- Holds the lower flange of a furnace's upright quartz tube out in front of a frame rail.
- Datum: the tube's axis and the rail's top face.
- Rail: 185 to 245 mm behind the axis; M8 nuts slide in its slots at 200 and 230 mm. The part must shift 2 mm fore and aft before it is tightened; a slide bed stands at 245 mm.
- Flange: four M5 screws with 8 mm spacers, on a 112 mm circle at 0, 60, 120 and 180° (90° is straight back). Spacer tops lie 8 mm below datum; a 94 mm sleeve rises between them.
- Ring clamp, from the same level: two M6 screws, 84 and 100 mm from the axis, 10° right of straight back. Its switch: M4 screws 41 right, 81 back and 43 right, 93 back.
- A heater descends to 16 mm above datum, reaching 145 mm back.
- A motor, 57 mm square and centred 154 mm behind the axis, stands below; its top is 6 mm below datum.
- Lift on the axis: 510 N vacuum plus 200 N from cushions. The glass must carry none.
- 40 a year.

This is a cantilever under a low ceiling: 710 N lifts its nose while the heater comes down to 16 mm above the rail. It is milled from 6061-T6, with the seats for rail and spacers finished in one set-up so that the flange hangs square.

Under the heater its top stays at 12 mm, which leaves 4 mm. Depth is gained downward instead, to 8 mm below the rail's top and, from 118 mm back, to 5 mm, which clears the motor by 1 mm. Only from 150 mm back, behind the heater, does the top rise to 20 mm.

Bending peaks at the front bolts: 710 N × 200 mm over 128 × 20² / 6 mm³ gives 17 MPa. As a beam 20 mm deep, the nose rises about 0.3 mm.

The nose is a fork 12 mm thick. Its 96 mm gap clears the sleeve by 1 mm a side. Behind it the plate is 20 mm deep, enough for blind M6 threads. Four slots, 13 × 9 mm, give the fore-and-aft shift.

CAD program (FreeCAD, mm):

```python
"""Lower support."""

from math import cos, radians, sin
import FreeCAD as App
import Part
from FreeCAD import Vector

UP = Vector(0, 0, 1)
DOWN = Vector(0, 0, -1)
SIDES = (-1, 1)
PITCH = {3: 0.5, 4: 0.7, 5: 0.8, 6: 1, 8: 1.25}
CLEAR = {3: 3.4, 4: 4.5, 5: 5.5, 6: 6.6, 8: 9}
COUNTERBORE = {4: 8, 5: 10, 6: 11, 8: 14}
SINK = {m: m + 0.5 for m in COUNTERBORE}
PROFILE = 60
SLOT = 15
HALF = PROFILE / 2
SLOTS = (-SLOT, SLOT)
MID_Z = 945
WALL_Y = 185  # the rail's front face
CROSS_Y = WALL_Y + HALF
HEATER_D = 145
SEAL_SLACK = 3
RING_T = 12
BOLT_CIRCLE = 112
LOWER_JOINT_Z = 952
NOSE_Z = LOWER_JOINT_Z + RING_T + SEAL_SLACK
LOWER_FIXINGS = (0, 60, 120, 180)
SUPPORT_W = 146
SUPPORT_T = 12
SUPPORT_GAP = 96
LOWER_SUPPORT_X = 50
LOWER_NOSE_Y = -20
SUPPORT_SHIFT = 2  # each way
SUPPORT_CRANK = (70, 118)
SUPPORT_TAIL_T, SUPPORT_TAIL_Y, SUPPORT_BELLY, SUPPORT_HEEL_Y = 20, HEATER_D + 5, 5, WALL_Y - SUPPORT_SHIFT - 1  # 25 deep between heater and rail, 20 on the rail
CLAMP_TURN = -10
HANGER_Y = (84, 100)
SWITCH_BRACKET_HOLES = [(26, 87), (26, 99)]


def polar(r, angle):
    return r * cos(radians(angle)), r * sin(radians(angle))


def across(size, middle=0):
    return middle - size / 2, middle + size / 2


def holes(piece, d, depth, mouths, way=UP):
    for mouth in mouths:
        piece = piece.cut(Part.makeCylinder(d / 2, depth, mouth, way))
    return piece


def tapped(piece, m, depth, mouths, way):
    """Blind threads, with the tap drill three pitches deeper."""
    piece = holes(piece, m, depth, mouths, way)
    return holes(piece, round(m - PITCH[m], 1), depth + 3 * PITCH[m], mouths, way)


def counterbored(piece, m, depth, mouths, way):
    piece = holes(piece, CLEAR[m], depth, mouths, way)
    return holes(piece, COUNTERBORE[m], SINK[m], mouths, way)


def slot_field(length, width, middles):
    """Faces of round-ended slots, long in y."""
    r, reach = width / 2, (length - width) / 2
    faces = []
    for x, y in middles:
        low, high = y - reach, y + reach
        a, b = Vector(x + r, low, 0), Vector(x + r, high, 0)
        c, d = Vector(x - r, high, 0), Vector(x - r, low, 0)
        faces.append(Part.Face(Part.Wire([
            Part.LineSegment(a, b).toShape(),
            Part.Arc(b, Vector(x, high + r, 0), c).toShape(),
            Part.LineSegment(c, d).toShape(),
            Part.Arc(d, Vector(x, low - r, 0), a).toShape(),
        ])))
    return faces


def bolt_circle(angles, z):
    return [Vector(*polar(BOLT_CIRCLE / 2, a), z) for a in angles]


def support_slots():
    middles = [(s * LOWER_SUPPORT_X, CROSS_Y + line) for s in SIDES for line in SLOTS]
    return slot_field(CLEAR[8] + 2 * SUPPORT_SHIFT, CLEAR[8], middles)


def make_lower_support():
    """A cranked fork: its tail lies on the rail's top face, z = 0, and the lower flange hangs under its nose."""
    nose, gap, (rise, crank) = NOSE_Z - MID_Z - HALF, SUPPORT_GAP / 2, SUPPORT_CRANK
    tip, heel, tail = LOWER_NOSE_Y, SUPPORT_HEEL_Y, WALL_Y + PROFILE - SUPPORT_SHIFT

    left, right = across(SUPPORT_W)
    side = [(tip, nose), (crank, nose), (crank, -SUPPORT_BELLY), (heel, -SUPPORT_BELLY), (heel, 0), (tail, 0), (tail, SUPPORT_TAIL_T), (SUPPORT_TAIL_Y, SUPPORT_TAIL_T),
            (SUPPORT_TAIL_Y, SUPPORT_T), (rise, SUPPORT_T), (rise, nose + SUPPORT_T), (tip, nose + SUPPORT_T)]
    points = [Vector(left, y, z) for y, z in side]
    piece = Part.Face(Part.makePolygon(points + points[:1])).extrude(Vector(right - left, 0, 0))

    # the gap of the fork, round at its inner end
    a, b = Vector(gap, 0, nose), Vector(-gap, 0, nose)
    throat = Part.Wire([
        Part.Arc(a, Vector(0, gap, nose), b).toShape(),
        Part.LineSegment(b, Vector(-gap, tip, nose)).toShape(),
        Part.LineSegment(Vector(-gap, tip, nose), Vector(gap, tip, nose)).toShape(),
        Part.LineSegment(Vector(gap, tip, nose), a).toShape(),
    ])
    piece = piece.cut(Part.Face(throat).extrude(UP * SUPPORT_T))

    piece = counterbored(piece, 5, SUPPORT_T, bolt_circle(LOWER_FIXINGS, nose + SUPPORT_T), DOWN)
    for slot in support_slots():
        piece = piece.cut(slot.extrude(UP * SUPPORT_TAIL_T))
    turn = App.Rotation(UP, CLAMP_TURN)
    piece = tapped(piece, 4, 10, [turn.multVec(Vector(*p, nose)) for p in SWITCH_BRACKET_HOLES], UP)
    piece = tapped(piece, 6, 11, [Vector(*polar(y, 90 + CLAMP_TURN), nose) for y in HANGER_Y], UP)
    return piece


result = make_lower_support()
Part.show(result)
```
